- Job: guides the lower, outer ends of a row of rollers in a guide block, and stops them dropping out when the block leaves its rail.
- Position: y from the rail's centreline, z from the block's underside.
- Row: rollers 5 × 8.8 mm with 0.7 mm chamfers, centred at y 19.6, z 8.1. Their axes fall outward at 45°.
- Steel leg, 139.8 mm long: wall at y 24.2 from z 2.2 to 7. Dovetail groove at z 4.8 with a 1.5 mm mouth and 35° flanks, room 0.9 mm deep.
- Rail: side at y 22.5 up to z 1.7; from there a raceway slopes inward and upward at 45°. It must not be touched.
- A rubber seal lies below z 2.2.
- Plastic caps close both ends.
- 0 to 70 °C, grease, some coolant.
- Yearly need: 40,000.

This is a long, thin strip in a corner bounded by leg, rail, seal and rollers. A dovetail tongue 0.8 mm high holds it to the leg all along, where screws would hold it only at points. It slides in from one end.

Its tongue aside, the strip stands between z 2.3 and 5.8. One face is a wall square to the rollers' axes, with 0.1 mm of end play to the row's other wall. Below it a lip reaches round the rollers' chamfers on the rail side, 0.2 mm off the raceway. Closer would risk rubbing, and a wider gap would shorten the lip's hold.

Glass-filled PBT is stiff at this section and follows the steel closely: about 0.13 mm of extra growth at 70 °C, with 0.15 mm free at each end. Apart from the widened mouths at the ends, the section is constant. It is injection moulded, with the mould parted through the tongue and along the lip.

The model, in FreeCAD:

```python
"""Lower retainer. Here x runs across from the rail's centreline (the brief's y), y up from the block's underside (the brief's z), and z along the rail from the block's middle."""

import math
import FreeCAD as App
import Part
from FreeCAD import Vector

FIT = 0.1  # clearance a side of mouldings in their seats
ROOT2 = math.sqrt(2)
RAIL_W, RAIL_H, RAIL_FOOT = 45, 38, -8
RAIL_WAIST, RAIL_CHAMFER = 28, 1
RAIL_GAP, SCOOP_GAP = 0.5, 0.2  # plastics stand off the rail, less on its raceways
ROLLER_D, ROLLER_L, ROLLER_CHAMFER = 5, 8.8, 0.7
ROW_PLAY = 0.1
PLAY = 0.3
CROSS_Y, CROSS_Z = 26.5, 15  # where the two circuits of a leg cross
TURN_R = 9.75
MOUTH_W, MOUTH_H, FLARE_L, FLARE_ANGLE = 9.4, 5.7, 4, 4  # funnels at the ends of tubes and retainers
CONTACT_L, ROW_W = ROLLER_L - 2 * ROLLER_CHAMFER, ROLLER_L + ROW_PLAY
PASSAGE_H = ROLLER_D + PLAY
CORNER = (CONTACT_L + ROLLER_D) / 2 / ROOT2  # from a roller's centre to its chamfers
ROW_CORNER = CORNER + ROW_PLAY / 2
RACE = TURN_R - ROLLER_D / 2  # from the crossing to the body's raceway
BODY_L = 139.8
CHANNEL_Y = 24.2
KEY_W = 1.5
KEY_ANGLE = 35
KEY_Z = 4.8
REBATE_H = 2.2
RETAINER_GAP = 0.15
TONGUE_H = 0.8
FOOT = 9.2
END = BODY_L / 2
KEY_PLAY = FIT * math.tan(math.radians(KEY_ANGLE))  # a side, of a tongue in its dovetail
LOWER_ROW = (App.Placement(Vector(CROSS_Y, CROSS_Z, 0), App.Rotation(Vector(0, 0, 1), 45))
             * App.Placement(Vector(-TURN_R, 0, 0), App.Rotation()))


def mirrored(half):
    return half + [(-x, y) for x, y in reversed(half)]


def polygon(points, z):
    corners = [Vector(x, y, z) for x, y in points]
    return Part.makePolygon(corners + corners[:1])


def prism(points, end):
    return Part.Face(polygon(points, -end)).extrude(Vector(0, 0, 2 * end))


def rectangle(length, width, z):
    return polygon(mirrored([(length / 2, -width / 2), (length / 2, width / 2)]), z)


def centred_box(length, width, height):
    return Part.makeBox(length, width, height, Vector(-length / 2, -width / 2, -height / 2))


def slope(y, distance):
    """Height over the crossing, at a distance y from the rail's centreline, of a plane that lies parallel to the upper raceway."""
    return y - CROSS_Y + distance * ROOT2


def rail_section(gap, race_gap):
    race = RACE + ROLLER_D - race_gap
    side, waist, top = RAIL_W / 2 + gap, RAIL_WAIST / 2 + gap, RAIL_FOOT + RAIL_H + gap
    corner = RAIL_CHAMFER + gap * (2 - ROOT2)
    return mirrored([(side, RAIL_FOOT), (side, CROSS_Z - slope(side, race)), (waist, CROSS_Z - slope(waist, race)),
                     (waist, CROSS_Z + slope(waist, race)), (side, CROSS_Z + slope(side, race)),
                     (side, top - corner), (side - corner, top)])


def straight_passage(width, corner, end):
    """The rollers' way along the body, with a funnel at each end."""
    inset = FLARE_L * math.tan(math.radians(FLARE_ANGLE))
    mouth = Part.makeBox(MOUTH_H, MOUTH_W, FLARE_L, Vector(-MOUTH_H / 2, -MOUTH_W / 2, end))
    flare = Part.makeLoft([rectangle(MOUTH_H - 2 * inset, MOUTH_W - 2 * inset, end - FLARE_L),
                           rectangle(MOUTH_H, MOUTH_W, end)], True, True)
    funnel = mouth.fuse(flare)
    passage = centred_box(PASSAGE_H, width, BODY_L).multiFuse([funnel, funnel.mirror(Vector(), Vector(0, 0, 1))])
    corners = centred_box(2 * corner, 2 * corner, 2 * BODY_L).rotated(Vector(), Vector(0, 0, 1), 45)
    return passage.common(corners)


def tongue():
    """Slides into a dovetail of the body; each is drawn against the flanks that the rollers push it to."""
    neck = KEY_W / 2 - KEY_PLAY
    tip = neck + TONGUE_H * math.tan(math.radians(KEY_ANGLE))
    return [(0, -neck), (TONGUE_H, -tip), (TONGUE_H, tip), (0, neck)]


def retainer_strip(section, *rows):
    """A strip that clears the rail; for each row it has a wall that keeps the rollers square and a lip that keeps them in."""
    end = END - RETAINER_GAP
    rail, passage = rail_section(RAIL_GAP, SCOOP_GAP), straight_passage(ROW_W, ROW_CORNER, end)
    strip = prism(section, end).cut(prism(rail, BODY_L))
    for row in rows:
        strip = strip.cut(passage.transformed(row.toMatrix()))
    return strip.removeSplitter()


key = [(CHANNEL_Y + x, KEY_Z - KEY_PLAY + y) for x, y in tongue()]
bottom, top = REBATE_H + FIT, CROSS_Z - FOOT
section = [(CHANNEL_Y - ROLLER_D, bottom), (CHANNEL_Y, bottom), *key,
           (CHANNEL_Y, top), (CHANNEL_Y - ROLLER_D, top)]

result = retainer_strip(section, LOWER_ROW)
Part.show(result)
```
